A round housing on top of a drone's mast holds a satellite receiver with a compass. This is its lower half. Datum: centre of the underside, x forward.

- Below is a metal disc, 32 mm across and 3 mm thick, with 1 mm of adhesive foam, 22 x 22 mm, between. The disc has holes of 3.2 mm at x = 13 and 2.2 mm at x = -13.
- The receiver board is round, 41.6 mm across, with its underside 3 mm up. Parts 16 x 12 mm hang 1.2 mm below it. A notch 3.2 mm wide and 1.5 mm deep at the front of its rim sets the heading.
- The dome is 50 mm outside with a 47.2 mm bore. Its rim lands 4.5 mm up, and it is glued on.
- A 3.2 mm lead leaves at the rear, with its axis 5 mm up. The dome's rim has a 3.6 mm round notch on the same axis.
- It must be impossible to assemble with the compass turned.
- The receiver weighs 16 g. The housing must be light and non-magnetic.
- 300 a year.

The compass heading passes through this piece, so both its joints need a key. Below, two pegs of 3 and 2 mm fit the disc's unlike holes in one way only. They are 3.5 mm long, cross the 1 mm gap beside the foam and enter the disc by 2.5 mm. Their tips are chamfered to find the holes. Above, a 3 mm wide key at the front enters the board's notch.

That key reaches 1 mm into the notch, so it holds the heading only if the board fits closely. A 44.2 mm bore in the spigot would leave the board 1.3 mm of play all round, and a board pushed to the rear would clear the key and lie flat at any heading. The bore is therefore 42.2 mm: 0.3 mm of play keeps at least 0.7 mm of the key in the notch, and a turned board rests on the key and cannot lie flat.

I print it in PA12, which makes pegs and key in one piece with the shell and needs no mould at 300 a year.

The shell flares from a 38 mm foot to the dome's 50 mm. The floor is 1.4 mm thick, which leaves 0.4 mm under the parts that hang from the board. The board's rim rests on a ledge 3 mm up. A 46.6 mm spigot stands 1 mm above the seam and centres the dome with 0.3 mm of play all round for glue. A 3.6 mm round notch at the rear passes the lead.

The part in FreeCAD (millimetres):

```python
"""Puck base."""

import FreeCAD as App
import Part
from FreeCAD import Vector

PRINT_PLAY = 0.3  # between printed pieces
PUCK_PEGS = [(13, 3), (-13, 2)]
PEG_L = 3.5
PUCK_KEY = 3
PUCK_D = 50
PUCK_FOOT_D = 38
PUCK_SEAM = 4.5
PUCK_WALL = 1.4


def outline(points):
    """A polygon on the XZ plane."""
    corners = [Vector(x, 0, z) for x, z in points]
    return Part.Face(Part.makePolygon(corners + corners[:1]))


PUCK_LEAD_D = 3.6
GNSS_Z = 3
GNSS_D = 41.6  # the receiver's board

r, spigot = PUCK_D / 2, PUCK_D / 2 - PUCK_WALL - PRINT_PLAY
bore = GNSS_D / 2 + PRINT_PLAY  # close round the board, which could otherwise slide clear of the key
profile = [(0, 0), (PUCK_FOOT_D / 2, 0), (r - 1.5, 1.8), (r, PUCK_SEAM), (spigot, PUCK_SEAM), (spigot, PUCK_SEAM + 1), (bore, PUCK_SEAM + 1),
           (bore, GNSS_Z), (PUCK_FOOT_D / 2, GNSS_Z), (PUCK_FOOT_D / 2 - 1, PUCK_WALL), (0, PUCK_WALL)]
base = outline(profile).revolve(Vector(0, 0, 0), Vector(0, 0, 1), 360)
base = base.cut(Part.makeCylinder(PUCK_LEAD_D / 2, 6, Vector(-r + 4, 0, PUCK_SEAM + 0.5), Vector(-1, 0, 0)))
pegs = [Part.makeCylinder(d / 2, PEG_L, Vector(x, 0, -PEG_L)) for x, d in PUCK_PEGS]
base = base.multiFuse(pegs).removeSplitter()
base = base.makeChamfer(0.3, [e for e in base.Edges if e.CenterOfMass.z < -PEG_L + 0.01])
key = Part.makeBox(3, PUCK_KEY, 2, Vector(spigot - 2 - 3 / 2, -PUCK_KEY / 2, GNSS_Z))
base = base.fuse(key).removeSplitter()

result = base
Part.show(result)
```
